- Holds a level thruster at the corner of an underwater frame, turned 45 degrees to the frame's sides.
- Datum: axis of the post, at the thruster's height.
- Post: 20 x 20 mm aluminium profile, its corners rounded to 1.5 mm, upright, with 5.5 mm cross holes through two opposite faces, 20 mm above and below the datum.
- Thruster: flat pad facing the post's corner, 20 mm from the post's axis. It has four M3 threads, 7 mm deep, on a 19 mm circle: two on the vertical centre line, two on the horizontal.
- The thruster's axis lies level, 50 mm beyond the pad. It pushes up to 36 N either way along that axis.
- Free height along the post: 150 mm.
- The thruster can be fitted before the post.
- Sea water to 30 m.
- One shape should serve all four corners; 80 a year.

The thrust acts 70 mm from the post's axis, so it twists the mount with 36 x 0.07 = 2.5 N m. Two screws in one upright line cannot resist that alone. The mount is therefore an L that wraps two faces of the post, and the faces take the twist.

It is printed in PETG, standing on end. The thrust then lies in the layers and does not peel them apart. It is solid, to hold its two M5 inserts, which sit in a 14 mm wall and take screws passed through the post.

A 45 degree face, 28 mm wide and 56 mm high, carries the pad. Only about 6 mm of plastic lies between this face and the post's corner, so the M3 screws are countersunk from inside and end clear of the post. That means the thruster goes on first.

Top and bottom halves mirror each other, so the same print turns over to fit every corner.

The model, in OpenSCAD:

```openscad
// Corner mount. Sits on the outer corner of a post and turns a thruster to the vector angle.

$fn = 96;
eps = 0.01;

CLEAR_3 = 3.4;
SINK = 2.24;  // head of an ISO 10642 screw, in diameters
CELL = 20;
PAD_PCD = 19;
PAD_HOLES = [for (p = [[1, 0], [0, 1], [-1, 0], [0, -1]]) PAD_PCD / 2 * p];
VECTOR_ANGLE = 45;
MOUNT_REACH = 20;
MOUNT_T = 14;
MOUNT_H = 56;
MOUNT_GRIP = 6;
MOUNT_SCREWS = [-20, 20];

face = CELL / 2;
back = CELL / 2 + MOUNT_T;
corner = MOUNT_REACH * sqrt(2) - back;

function xy(c) = [c[0], c[1]];
function unit(v) = v / norm(v);

// Arc that rounds the convex corner p between its neighbours a and b, counterclockwise.
function fillet(a, p, b, r) =
    let (
        u = unit(a - p),
        v = unit(b - p),
        half = acos(u * v) / 2,
        centre = p + unit(u + v) * r / sin(half),
        first = p + u * r / tan(half) - centre,
        start = atan2(first[1], first[0]),
        sweep = 180 - 2 * half,
        steps = ceil(sweep * $fn / 360)
    )
    [for (i = [0 : steps]) centre + r * [cos(start + sweep * i / steps), sin(start + sweep * i / steps)]];

// Outline from corners [x, y] or [x, y, radius].
function rounded(corners) =
    let (n = len(corners))
    [for (i = [0 : n - 1])
        let (c = corners[i])
        each len(c) > 2
            ? fillet(xy(corners[(i + n - 1) % n]), xy(c), xy(corners[(i + 1) % n]), c[2])
            : [c]];

// Goes down from a face, with z out of the material.
module bore(d, depth) {
    translate([0, 0, -depth])
        cylinder(d = d, h = depth + eps);
}

module insert_hole(d, length) {
    bore(d + 1, length);
    bore(d + 0.4, length + 3);
}

// Countersunk hole with the top of the screw head at z = 0 and the screw along +z.
module screw_hole(clear, head, grip) {
    rotate_extrude()
        polygon([
            [0, -CELL],
            [head / 2, -CELL],
            [head / 2, 0],
            [clear / 2, (head - clear) / 2],
            [clear / 2, grip + eps],
            [0, grip + eps]
        ]);
}

// The face of a corner mount that a thruster is screwed to.
module mount_pad() {
    rotate([0, 0, VECTOR_ANGLE])
        translate([MOUNT_REACH, 0, 0])
            rotate([0, 90, 0])
                children();
}

difference() {
    linear_extrude(height = MOUNT_H, center = true)
        polygon(rounded([
            [face, -face],
            [back, -face, 4],
            [back, corner],
            [corner, back],
            [corner - 2, back],
            [-face, face + 4, 2],
            [-face, face],
            [face, face]
        ]));

    for (z = MOUNT_SCREWS)
        translate([face, 0, z])
            rotate([0, -90, 0])
                insert_hole(5, 10);

    mount_pad()
        for (p = PAD_HOLES)
            translate([p[0], p[1], -MOUNT_GRIP])
                screw_hole(CLEAR_3, 3 * SINK, MOUNT_GRIP);
}
```
